On the back of a robot's base, a 200 x 170 mm steel plate with 8 mm corner radii carries the connectors, and this part seals it to the machined iron face to IP54. From the plate's centre, the opening in the casting measures 164 x 134 mm with 8 mm corners; eight M5 screws sit at the corners and side middles of a 182 x 154 mm rectangle, each through a steel distance ring 8 mm across and 2 mm high that sets the gap. Fitters take the plate off for service, and 300 robots a year need one each.

A plate that comes off for service needs a seal that springs back and doesn't stick, so this is a loose frame of closed-cell NBR sponge. At 3 mm thick it closes to the 2 mm set by the distance rings, a squeeze of one third.

Its outline follows the plate and its window follows the casting's opening, which leaves a frame 18 mm wide on all sides. Eight 8 mm holes take the distance rings. The narrowest sponge beside a hole is 4 mm, at the top and bottom edges, and at least 5 mm remains between each hole and the window, so dust finds no path through the screw line.

All edges are cut in one stroke on a steel-rule die. A moulded seal would need a tool and a groove in the casting for no gain at IP54.

CAD program (OpenSCAD, mm):

```openscad
// Plate gasket.

$fn = 96;

PANEL = [200, 170];
PANEL_OPENING = [164, 134];
GASKET_THICK = 3;
LIMITER = [8, 5.3];
PANEL_SCREWS = [for (x = [-91, 0, 91], y = [-77, 0, 77]) if (x != 0 || y != 0) [x, y]];
PANEL_CORNER = 8;

module rounded_rectangle(size, r) {
    offset(r = r)
        square([size[0] - 2 * r, size[1] - 2 * r], center = true);
}

module gasket() {
    linear_extrude(height = GASKET_THICK)
        difference() {
            rounded_rectangle(PANEL, PANEL_CORNER);
            rounded_rectangle(PANEL_OPENING, PANEL_CORNER);
            for (p = PANEL_SCREWS)
                translate(p)
                    circle(d = LIMITER[0]);
        }
}

gasket();
```
